For 3.2 mm blind rivets (stem 1.8 mm, flange about 6.5 mm) the tool needs a screw-in nosepiece. It holds the rivet's flange while the stem is pulled, and it parts the jaws when the tool opens. One per tool, 50,000 a year.

Datum: the end face of the nose tube. The tube has an M8 × 0.75 thread, 11 mm deep and open behind. When not in use, the nosepiece screws into a plate with 4 mm of the same thread. The user's wrench has a 10.3 mm hexagon.

At full opening the jaw case's front is 11.1 mm behind the datum. Shut jaws stand 3 mm out of it with 1.0 mm between their teeth. They move 3.9 mm back into the case for each millimetre that one moves outward, and their front ends slope 30° from the cross plane. They should open 0.3 mm wider than your bore.

The flange pushes with up to 6.5 kN, and stems rub through daily.

The bore is 2.1 mm, 0.3 mm over the stem, with a 0.3 mm countersink at the rivet's end.

That bore fixes the length. The jaws must open to 2.4 mm, so each moves 0.7 mm outward and 0.7 × 3.9 = 2.7 mm back. Their tips then lie 11.1 - 3 + 2.7 = 10.8 mm behind the datum. So the shank ends in a 30° cone that starts there, 5.2 mm across, and finishes at 11.5 mm.

The head is a hexagon, 10 mm across flats and 5.5 mm high. Its 7 mm face covers the rivet's flange. The seat round the thread takes the push: 6500 / 25 mm² = 260 MPa. A relief 7 mm across and 0.8 mm wide behind the head lets the thread run out, so the seat closes fully.

It is headed from C10C, drilled, threaded and case hardened against rubbing stems, then nickel plated.

The model, in CadQuery:

```python
"""Nosepiece 3.2."""

import cadquery as cq
from math import radians, sqrt, tan

end_wall = 11
thread_d = 8
thread_len = 9
relief_d = 7
relief_w = 0.8
hex_af, hex_h, face_d, face_cone, hex_edge = 10, 5.5, 7, 18, 0.4
nose_bores = {"2.4": 1.7, "3.2": 2.1, "4.0": 2.6, "4.8": 3.1}  # for the mandrels of ISO 15977 rivets
spreader_d, spreader, spreader_land = 5.2, 30, 0.25  # the nosepiece's cone that parts the jaws
lead_in = 0.3  # chamfer where a mandrel enters a bore
cone = 12
jaw_tip_r = 2.3
jaw_proud = 3
jaw_land = 0.3
jaw_ease = 0.2
bite = 1
jaw_front = jaw_tip_r - jaw_ease - jaw_land  # reach of the slope at its front end
reserve = 0.3  # the jaws open so much wider than the nosepiece's bore
jaw_open = (max(nose_bores.values()) + reserve - bite) / 2  # each jaw's way outward with the widest one
jaw_rise = (jaw_open - jaw_ease) / tan(radians(cone))  # and up the cone
case_rest = 0.1  # the case leans a little when open, and meets the tube's end wall with its edge


def turned(profile):
    """A solid of revolution about Z from (radius, z) points."""
    return cq.Workplane("XZ").polyline(profile).close().revolve(360, (0, 0, 0), (0, 1, 0))


def nosepiece_profile(bore):
    """From the face that meets the rivet to the cone that parts the jaws; a wider bore has a longer shank."""
    slope, corner = tan(radians(spreader)), hex_af / sqrt(3)
    spread = (bore + reserve - bite) / 2
    apex = end_wall + case_rest - jaw_proud + jaw_rise * spread / jaw_open + (jaw_front + spread) * slope
    land = bore / 2 + spreader_land
    return [(0, -hex_h), (face_d / 2, -hex_h), (corner, (corner - face_d / 2) * tan(radians(face_cone)) - hex_h), (corner, -hex_edge), (hex_af / 2 - 0.1, 0),
            (relief_d / 2, 0), (relief_d / 2, relief_w), (thread_d / 2, relief_w),
            (thread_d / 2, thread_len - 0.5), (thread_d / 2 - 1, thread_len), (spreader_d / 2, apex - spreader_d / 2 * slope),
            (land, apex - land * slope), (0, apex - land * slope)]


rivet = "3.2"

bore = nose_bores[rivet]
around_hex = cq.Workplane("XY").circle(hex_af).polygon(6, 2 * hex_af / sqrt(3)).extrude(-hex_h)
nosepiece = (
    turned(nosepiece_profile(bore))
    .cut(around_hex)
    .faces("<Z").workplane(origin=(0, 0, -hex_h))
    .cskHole(bore, bore + 2 * lead_in, 90)
)

result = nosepiece
```
